- A mobile robot backs onto a dock to charge. This part holds its two live contacts and a beacon receiver inside a curved plastic door.
- Datum: outside of the door, midway between the contacts.
- Door: ABS, 3 mm thick, about 205 mm outside radius, with two 16.5 mm holes 50 mm apart and an 8.2 mm hole between them.
- Contacts: brass, head 16 mm across and 10 mm long, on an M6 stud 15 mm long. Their flat faces must lie 2 mm outside the datum. Each stud takes two 3 mm nuts with a 0.8 mm cable terminal between them.
- Receiver: M8 barrel, 21 mm long, with a 4 mm nut.
- Load: the robot pushing against the dock, 51 N, possibly all on one contact. Charging current up to 5 A.
- Room: 19 mm below and 19 mm above the datum; the battery is 32 mm behind it.
- 300 a year.

The part must insulate two live studs and take the docking push without screws through the door. ABS does both and bonds to the door. At 300 a year it is routed from plate.

Each contact sits in a 16.5 mm counterbore whose floor lies 8 mm behind the datum, so the face of the 10 mm head lies 2 mm outside it. Behind that floor are 7 mm of plastic. With nuts and terminal the stack is 13.8 mm, inside the 15 mm stud.

The push bears on a ring of about 167 mm² under the head, 0.3 MPa. It also tries to peel the block off the door. The face is 76 x 25 mm and leaves about 1,420 mm² of bond: 0.04 MPa on average, and about 0.11 MPa at the near end if one contact takes it all.

The receiver's 8.2 mm hole runs straight through. With its nut, the barrel needs 19 of its 21 mm. More than 12 mm of plastic separates it from each contact's seat.

The model, in CadQuery:

```python
"""Contact block."""

import math
import cadquery as cq

CLEAR = {2.5: 2.9, 3: 3.4, 4: 4.5, 5: 5.5, 6: 6.6}  # clearance holes
WALL, BOND = 3, 0.15
HEM_Z = 25
HEM_R = 208
SKIRT_TOP = 168
SKIRT_TOP_R = 195
SKIRT_LEAN = (HEM_R - SKIRT_TOP_R) / (SKIRT_TOP - HEM_Z)
SONAR_HOLE = 16.5
DOOR_GAP = 0.1
CONTACT_Z = 90
CONTACT_PITCH = 50
CONTACT_SEAT = 8
RECEIVER_HOLE = 8.2
HOLDER_BACK = 15
HOLDER_H = 25


def skirt_r(z):
    return HEM_R - SKIRT_LEAN * (z - HEM_Z)


def seat_plan(radius, half):
    """A block seen from above, from its flat back to the shell's inside; the skin is at z = 0."""
    inside = radius - WALL - BOND
    end = math.sqrt(inside ** 2 - half ** 2) - radius
    return (
        cq.Workplane("XZ")
        .moveTo(half, end)
        .threePointArc((0, inside - radius), (-half, end))
        .lineTo(-half, -HOLDER_BACK)
        .lineTo(half, -HOLDER_BACK)
        .close()
    )


HOLDERS = {"Contact block": (skirt_r(CONTACT_Z) + DOOR_GAP + WALL, 38)}  # shell's radius, half width

block = (
    seat_plan(*HOLDERS["Contact block"])
    .extrude(HOLDER_H / 2, both=True)
    .copyWorkplane(cq.Workplane("XY"))
    .rarray(CONTACT_PITCH, 1, 2, 1)
    .cboreHole(CLEAR[6], SONAR_HOLE, CONTACT_SEAT)
    .pushPoints([(0, 0)])
    .hole(RECEIVER_HOLE)
)

result = block
```
